- Job: connects a pressure gauge to a port in the flat underside of a vacuum chamber and turns the line from vertical to horizontal.
- Datum: the port's axis at the underside. The port is a 6 mm hole, with an M4 tapped hole 15 mm to each side of it, 10.5 mm deep, in line towards the rear.
- The gauge's KF16 flange has a tube 16 mm inside, 20 mm outside and 17 mm long, which must be joined to this part without a leak. The flange's face must stand 32 mm sideways from the port's axis, on an axis 36 mm below the underside.
- Gauge and clamp weigh 0.36 kg and reach 136 mm from the port's axis.
- Room: a wall stands 24 mm behind the port's axis; the floor is 76 mm below the underside.
- Vacuum down to 0.5 mbar inside, with TEOS vapour and fluorine. It must pass a helium test.
- 150 a year.

The line has to turn within 36 mm and end in a tube that can be welded, so I mill the elbow from one block of 316L. That leaves a single weld, the one to the flange. 316L stands the gases and welds cleanly, and the part is electropolished after welding.

The block is 21 mm square. A 16 mm bore enters from the side and a 5.5 mm hole meets it from the foot. A stub of 20 mm outside diameter stands 4.5 mm out of the block and ends 15 mm from the port's axis, so two equal 2 mm walls meet at the weld.

The foot is 6 mm thick and 40 mm long, which leaves 4 mm to the wall behind. Its seat, 9.9 mm across and 1.5 mm deep, squeezes a 2 mm O-ring by 25%.

Even with all the weight at the far end, the moment is 3.5 N x 136 mm = 0.48 N m. Over the foot's 10.5 mm half width, that is 46 N for the two M4 screws.

CAD program (FreeCAD, mm):

```python
"""Gauge elbow."""

import FreeCAD as App
import Part
from FreeCAD import Vector

CLEAR = {3: 3.4, 4: 4.5, 5: 5.5, 6: 6.6}
PORT_SEAT_D = 9.9
PORT_SEAT_H = 1.5
GAUGE_ELBOW_BORE = 5.5
GAUGE_Z = -36
GAUGE_SCREW_Y = 15
GAUGE_BLOCK = 21
GAUGE_FOOT_T = 6
GAUGE_WELD_X = 15
KF16_TUBE = (16, 20)


def rod(d, z0, z1, x=0, y=0):
    return Part.makeCylinder(d / 2, z1 - z0, Vector(x, y, z0))


half, mouth = GAUGE_BLOCK / 2, Vector(GAUGE_WELD_X, 0, GAUGE_Z)
way = Vector(-1, 0, 0)

foot = Part.makeBox(GAUGE_BLOCK, 2 * (GAUGE_SCREW_Y + 5), GAUGE_FOOT_T,
                    Vector(-half, -GAUGE_SCREW_Y - 5, -GAUGE_FOOT_T))
block = Part.makeBox(GAUGE_BLOCK, GAUGE_BLOCK, -GAUGE_FOOT_T - (GAUGE_Z - half),
                     Vector(-half, -half, GAUGE_Z - half))
tube = Part.makeCylinder(KF16_TUBE[1] / 2, GAUGE_WELD_X - half, mouth, way)
elbow = foot.multiFuse([block, tube]).removeSplitter()

elbow = elbow.cut(Part.makeCylinder(KF16_TUBE[0] / 2, GAUGE_WELD_X + 4, mouth, way))
elbow = elbow.cut(rod(GAUGE_ELBOW_BORE, GAUGE_Z, 0))
elbow = elbow.cut(rod(PORT_SEAT_D, -PORT_SEAT_H, 0))
for y in (-GAUGE_SCREW_Y, GAUGE_SCREW_Y):
    elbow = elbow.cut(rod(CLEAR[4], -GAUGE_FOOT_T, 0, 0, y))

result = elbow.removeSplitter()
Part.show(result)
```
